Four of these stand in a robot's lid and lift its load rack clear of a thin plastic cover; 200 are needed a year. Each starts on a 3 mm sheet tray with a 6.6 mm hole, passes a 20 mm hole in the cover, where a rubber grommet must seal round it against rain, and ends 95 mm above the tray under a 5 mm strip and a 30 mm rail, clamped by an M6 x 50 screw with a 3 mm washer; the tray's screw is M6 x 16 from below. Together they carry 500 N, which may rest on two of them, on slopes up to 20°.

A plain round column seals best in a grommet and needs almost no work. I take 16 mm bright bar in 6061-T6, face it to 95 mm, and chamfer both ends by 0.5 mm. That leaves 2 mm all round in the cover's hole for the rubber, so the cover carries no load.

Both ends have an M6 thread, 17 mm deep. The upper screw reaches 50 - 38 = 12 mm into it and the lower one 13, two diameters each, which aluminium wants. Neither touches the bottom.

On a 20° slope the load pushes sideways with 500 x sin 20° = 171 N. It does so on top of the rail, 95 + 5 + 30 = 130 mm above the tray. If two posts take it all, each bends with 86 x 0.130 = 11 N m, about 28 MPa beside the thread. The 16 mm is therefore chosen for a broad, steady foot on the thin tray, not for strength.

The part in OpenSCAD (millimetres):

```openscad
// Post.

$fn = 96;

PITCH = 1;  // M6
LID_Z = 358;
TRAY_T = 3;
RAIL_Z = 461;
POST_D = 16;
HOOP = [25, 5];
POST_L = RAIL_Z - HOOP[1] - LID_Z - TRAY_T;
POST_CHAMFER = 0.5;
POST_THREAD = [6, 17];  // diameter, depth
eps = 0.01;

// A cylinder with both rims chamfered.
module turned(d, h, c) {
    rotate_extrude()
        polygon([
            [0, 0], [d / 2 - c, 0], [d / 2, c],
            [d / 2, h - c], [d / 2 - c, h], [0, h]
        ]);
}

module drill(d, depth) {
    translate([0, 0, -depth])
        cylinder(d = d, h = depth + eps);
}

// A blind thread, and the tap drill's run-on under it.
module tap(d, depth) {
    drill(d, depth);
    drill(d - PITCH, depth + 2 * PITCH);
}

difference() {
    turned(POST_D, POST_L, POST_CHAMFER);
    translate([0, 0, POST_L])
        tap(POST_THREAD[0], POST_THREAD[1]);
    rotate([180, 0, 0])
        tap(POST_THREAD[0], POST_THREAD[1]);
}
```
